A two-bladed drone rotor that turns anticlockwise, seen from above, at up to 8,200 rpm needs blades that together lift 0.55 N for about 5 N mm of torque, and stand 0.7 N in a gust. Each turns freely on a 3 mm post, 6.3 mm from the rotor axis, between two plates 2.5 mm apart and 6.6 mm wide, and must swing at least 110° either way past a central boss of 4.7 mm; from the lower plate's upper face, the arm passes 1.7 mm below and the folded body 4.4 mm above, and the drone's side is 67 mm from the axis. Blades strike furniture and fingers, and owners replace them; 400,000 of this hand are needed yearly.

A blade that meets furniture should bend and recover, so it is moulded in polypropylene, which is also light.

The tip reaches 59.3 mm from the axis, since a larger disc lifts with less power. The chord is 14.1 mm at 18 mm from the axis and narrows to 6.6 mm near the tip. The pitch falls from about 20° to 14°, because the outer part moves faster. The section is cambered, with a round nose and a thin tail, and is 1.25 mm thick at most outside the root.

The root is 2.3 mm thick, which leaves 0.2 mm between the plates. It is rounded to 3.1 mm about a 3.2 mm hole, so it clears the boss as it swings.

With about 0.5 g centred 27 mm out, the pull is 0.0005 x 0.027 x 859² = 10 N. Beside the hole 3.0 x 2.3 mm carries it, at 1.4 MPa.

The part in build123d (millimetres):

```python
"""Blade A."""

import functools
from build123d import *

PLAY = 0.2  # between mouldings that move on each other
ROTOR_R, PIVOT_R = 59.3, 6.3
HUB_GAP = 2.5
PIVOT_D = 3
ROOT_R, ROOT_TIP = 3.1, 15  # the blade's thick root
BLADE_ROWS = [(9.4, 3, -3, 1.15, 0.6, 1.2), (12.5, 4.6, -4.6, 1.65, 0.05, 1.2), (15.5, 5.8, -6, 2.4, -0.9, 1.2),  # radius, leading and trailing edge, their levels, thickness
              (18, 6.2, -7.1, 3.3, -1.3, 1.25), (21.5, 6.15, -7, 3.6, -1.3, 1.25), (40, 5.2, -4.5, 3.1, -0.1, 1.1),
              (57.6, 4.3, -2.1, 2.5, 0.9, 0.9), (58.7, 3.7, -1.5, 2.35, 1.05, 0.85), (ROTOR_R, 2.3, -0.2, 2.1, 1.5, 0.8)]
BLADE_NOSE, BLADE_TAIL, CAMBER = 0.2, 0.35, 0.05  # with this pitch a rotor lifts 0.35 N at 6500 rpm and 0.55 N at 8200
BLADE_FORM = [(0, 0), (0.03, 0.5), (0.12, 0.86), (0.35, 1), (0.7, 0.86), (0.9, 0.55), (1, 0)]  # along the chord: how much of its thickness it has


def blade_section(radius, lead, trail, lead_z, trail_z, thick):
    """A cambered aerofoil with a round nose and a thin tail."""
    def skin(side):
        points = []
        for t, full in BLADE_FORM:
            land = BLADE_NOSE + (BLADE_TAIL - BLADE_NOSE) * t
            middle = lead_z + (trail_z - lead_z) * t + CAMBER * (lead - trail) * 4 * t * (1 - t)
            points.append((radius - PIVOT_R, lead + (trail - lead) * t, middle + side * (land + (thick - land) * full) / 2))
        return Edge.make_spline(points, parameters=[t ** 0.75 for t, _ in BLADE_FORM])
    top, bottom = skin(1), skin(-1)
    return Face(Wire([top, Edge.make_line(top @ 1, bottom @ 1), bottom, Edge.make_line(bottom @ 0, top @ 0)]))


@functools.cache
def make_blade_a():
    """Turns anticlockwise, seen from above. The origin is on the post's axis, PIVOT_R from the rotor's, at the root's underside; x runs outward, z up."""
    straight = BLADE_ROWS[0][0] - PIVOT_R + 0.1
    with BuildPart() as blade:
        with BuildSketch():
            with BuildLine():
                Line((straight, ROOT_R), (0, ROOT_R))
                ThreePointArc((0, ROOT_R), (-ROOT_R, 0), (0, -ROOT_R))
                Line((0, -ROOT_R), (straight, -ROOT_R))
                Spline((straight, -ROOT_R), (6.6, -2.1), (ROOT_TIP - PIVOT_R, 0), (6.6, 2.1), (straight, ROOT_R))
            make_face()
            Circle((PIVOT_D + PLAY) / 2, mode=Mode.SUBTRACT)
        extrude(amount=HUB_GAP - PLAY)
        chamfer(blade.faces().sort_by(Axis.Z)[-1].outer_wire().edges(), 0.25)
        loft([blade_section(*row) for row in BLADE_ROWS], ruled=True)
    return blade.part


result = make_blade_a()
```
